Wanted: the roller of a robot vacuum's front caster.

It turns freely on a fixed steel pin, 2 mm in diameter, whose axis is 8.5 mm above the floor. The fork's cheeks are 12.9 mm apart at the pin and 12.5 mm apart higher up. The fork swivels about a vertical axis 6 mm ahead of the pin, often while the robot turns on the spot, and the roller should then neither scrub nor mark the floor.

It carries up to 10 N at 0.25 m/s on tile and laminate, through grit and hair, and gets no grease. It also strikes sill edges. One per machine, 60,000 a year.

The pin's height fixes the diameter at 17 mm. The rest follows from turning on the spot. A plain cylinder would touch along its whole width and scrub, so the tread is a barrel: 17 mm in the middle and 14 mm at the ends. It touches near one point and pivots there.

Nylon (PA6) runs dry on steel and takes the blows of sills. The 2.2 mm bore is 12 mm long, so the bearing pressure is only 10 / (2 x 12) = 0.4 MPa. At 12 mm the roller keeps at least 0.25 mm beside each cheek.

Solid nylon of this size would shrink unevenly. The roller is therefore cored from both ends to a rim, a thin hub and a 2 mm web between them. The injection mould parts at the crown, where the diameter is largest, so both halves release without slides. The gate is on the rim's end face, off the tread.

The part in build123d (millimetres):

```python
"""Caster roller, about its centre: the pin's axis, level in the machine, is z here."""

from build123d import *

ROLLER_D = 17
ROLLER_W = 12

r, w = ROLLER_D / 2, ROLLER_W / 2
with BuildPart() as p:
    with BuildSketch(Plane.XZ):
        with BuildLine():
            ThreePointArc((r - 1.5, -w), (r, 0), (r - 1.5, w))
            Polyline((r - 1.5, w), (r - 3, w), (r - 3.2, 1), (2.8, 1), (2.6, w), (1.1, w), (1.1, -w), (2.6, -w), (2.8, -1), (r - 3.2, -1), (r - 3, -w), (r - 1.5, -w))
        make_face()
    revolve(axis=Axis.Z)

result = p.part
```
